A cage for two rows of SFP modules needs its underside closed, between the lower ports and the board. 100,000 a year.

Datum (mm): x from the cage's rear, y from its middle, z from the lower ports' face toward the board.

- Connectors fill x < 14.45; the mouths are at x = 63.25.
- The board lies at z = 0.5.
- Inner walls at y = 0, ±14.25 pass through with pin shoulders 1.7 wide at x = 19.75 to 51.75, every 8, and with tabs at x = 23.7 and 39.7 (1.8 wide) and 54.6 (0.9). The tabs are folded underneath and take 0.25 of height.
- The cage's sides have outer faces at y = ±28.625. Their shoulders match, but the rearmost is 3.8 wide at x = 20.8.
- Up to x = 15 the sides and the inner walls reach z = 0.25. From there the sides' edges stop at z = -0.3 between the shoulders, and from x = 55.6 at z = 0.
- Catches on the sides, 1.3 wide, stand 0.3 proud at x = 23.6, 40.5, 51.6, from z = -1.75 to -3.25.
- Panel opening: y = ±29.1, z = 0.65, between x = 55.9 and 58.6; ground to it.
- Air holes under 4.

The board leaves 0.5 mm, and the folded tabs take half of it, so the sheet can be 0.25 at most. Hard nickel silver of that thickness is stiff enough for sliding modules, makes good springs and needs no plating.

Two flanges are folded up outside the cage's sides. Each has three ears with a 1.7 x 1.6 hole that snaps over a catch, so the floor goes on with one straight push. The flanges stop at x = 55.5, short of the panel; from there the plate is only as wide as the sides.

The sides' pin shoulders stand just where the flange bends. Slots run through the bend there, 0.5 wider than each shoulder. Slits for the inner walls are 0.4 wide with round ends.

Twelve fingers, 0.85 proud, press on the panel's lower edge. Each column has five 2 mm vents.

CAD program (CadQuery, mm):

```python
"""Floor. z runs from the cage's roof toward the board: the brief's z = 0 is HEIGHT - T = 24.95 here."""

import math
import cadquery as cq

T, BEND_R = 0.25, 0.3
PORT_W = 14
LENGTH, HEIGHT = 63.25, 25.2
FIT = 0.1
PITCH = PORT_W + T
COLUMNS = [(i - 1.5) * PITCH for i in range(4)]
WALLS = [-PITCH, 0, PITCH]
SIDE_Y = 2 * PITCH  # middle of a side wall
FLANGE_Y = SIDE_Y + T
FLOOR_Z = HEIGHT - T / 2
FLOOR_X = 15.1
VENT_D = 2
VENT_STEP = 9
FLOOR_STEP = 3.9
FLOOR_VENTS = [(39.1 + i * VENT_STEP / 2, j * FLOOR_STEP) for i, j in [(-1, -1), (-1, 1), (0, 0), (1, -1), (1, 1)]]
FIRST_PIN, PIN_PITCH = 11.5, 8
PIN_X = [LENGTH - FIRST_PIN - i * PIN_PITCH for i in range(5)]
SHOULDERS = [(x, 1.7) for x in PIN_X]  # (x, width)
SIDE_SHOULDERS = SHOULDERS[:-1] + [(20.8, 3.8)]
SLIT_W = 0.4
RELIEF_D = 0.55
FLOOR_TABS = [(23.7, 1.8), (39.7, 1.8), (54.6, 0.9)]
FINGER_X, FINGER_W, FINGER_PITCH, FINGER_RELIEF_D = 62.5, 1.3, 3.9, 0.4
FINGER_LINE = [(0, 0), (-0.3, 0), (-5.2, 0.85), (-6, 0.7)]  # the panel presses it 0.45, and even at 0.55 its tip is still outside the port
FINGER_Y = [y + i * FINGER_PITCH for y in COLUMNS for i in (-1, 0, 1)]
EAR_HOLE_W = 1.7
EAR_HOLE_L = 1.6
FLOOR_LANCE_X, FLOOR_LANCE_Z = (23.6, 40.5, 51.6), 23.2
FLANGE_END, FLANGE_Z, EAR_Z, EAR_W, EAR_ANGLE = 55.5, 22.4, 20.8, 4.2, 65
BEND_SLOT = 1.3


def strip(line, width, t=T, r=BEND_R):
    """Bent strip along a middle line of (x, z) points, centred on y = 0."""
    points = [cq.Vector(x, z) for x, z in line]
    profile = cq.Workplane("XZ").moveTo(*line[0])
    for path in (points, points[::-1]):  # out along one side, back along the other
        ways = [(b - a).normalized() for a, b in zip(path, path[1:])]
        sides = [cq.Vector(-way.y, way.x) * (t / 2) for way in ways]
        start, end = path[0] + sides[0], path[-1] + sides[-1]
        profile = profile.lineTo(start.x, start.y)
        for i, corner in enumerate(path[1:-1]):
            setback = (r + t / 2) * math.tan(ways[i].getAngle(ways[i + 1]) / 2)
            bend_start = corner - ways[i] * setback + sides[i]
            bend_end = corner + ways[i + 1] * setback + sides[i + 1]
            profile = profile.lineTo(bend_start.x, bend_start.y)
            profile = profile.tangentArcPoint((bend_end.x, bend_end.y), relative=False)
        profile = profile.lineTo(end.x, end.y)
    return profile.close().extrude(width / 2, both=True)


def slit(width):
    """Slit along x for a tab or shoulder, with round reliefs."""
    length = width + 2 * FIT
    return (
        cq.Sketch()
        .rect(length, SLIT_W)
        .push([(-length / 2, 0), (length / 2, 0)])
        .circle(RELIEF_D / 2)
        .reset()
        .clean()
    )


# half of the plate and one flange
floor = (
    strip([(0, FLOOR_Z), (-FLANGE_Y, FLOOR_Z), (-FLANGE_Y, FLANGE_Z)], FLANGE_END - FLOOR_X)
    .rotate((0, 0, 0), (0, 0, 1), 90)
    .translate(((FLOOR_X + FLANGE_END) / 2, 0, 0))
)
front = cq.Workplane("XY", origin=(FLANGE_END, -SIDE_Y - T / 2, FLOOR_Z))
floor = floor.union(front.box(LENGTH - FLANGE_END, SIDE_Y + T / 2, T, centered=(False, False, True)))
floor = floor.cut(front.box(2 * T, 4 * T, T, centered=(False, True, True)))  # bend relief

ear_end_w = EAR_W - 2 * (FLANGE_Z - EAR_Z) / math.tan(math.radians(EAR_ANGLE))
for x in FLOOR_LANCE_X:
    ear = (
        cq.Workplane("XZ", origin=(x, -FLANGE_Y, 0))
        .polyline([(-EAR_W / 2, FLANGE_Z), (-ear_end_w / 2, EAR_Z), (ear_end_w / 2, EAR_Z), (EAR_W / 2, FLANGE_Z)])
        .close()
        .extrude(T / 2, both=True)
    )
    hole = cq.Workplane("XY", origin=(x, -FLANGE_Y, FLOOR_LANCE_Z - EAR_HOLE_L / 2)).box(EAR_HOLE_W, T, EAR_HOLE_L)
    floor = floor.union(ear).cut(hole)

for x, width in SIDE_SHOULDERS:  # slots through the bend
    floor = floor.cut(
        cq.Workplane("XY", origin=(x, -FLANGE_Y, FLOOR_Z)).box(width + 2 * T, BEND_SLOT, BEND_SLOT)
    )

# spring fingers, cut free and bent
finger = strip(FINGER_LINE, FINGER_W)
reach = sum(math.dist(a, b) for a, b in zip(FINGER_LINE, FINGER_LINE[1:])) + T
for y in FINGER_Y:
    if y < 0:
        window = cq.Workplane("XY", origin=(FINGER_X - reach / 2, y, FLOOR_Z)).box(reach, FINGER_W + 2 * T, T)
        reliefs = (
            cq.Workplane("XY", origin=(FINGER_X, y, FLOOR_Z))
            .rarray(1, FINGER_W + FINGER_RELIEF_D, 1, 2)
            .circle(FINGER_RELIEF_D / 2)
            .extrude(T / 2, both=True)
        )
        floor = floor.cut(window).cut(reliefs).union(finger.translate((FINGER_X, y, FLOOR_Z)))

floor = floor.mirror("XZ", union=True)

top = cq.Workplane("XY", origin=(0, 0, HEIGHT))
floor = floor.cut(
    top.pushPoints([(x, column + y) for column in COLUMNS for x, y in FLOOR_VENTS])
    .circle(VENT_D / 2)
    .extrude(-T)
)
for x, width in SHOULDERS + FLOOR_TABS:
    floor = floor.cut(top.pushPoints([(x, y) for y in WALLS]).placeSketch(slit(width)).extrude(-T))

result = floor
```
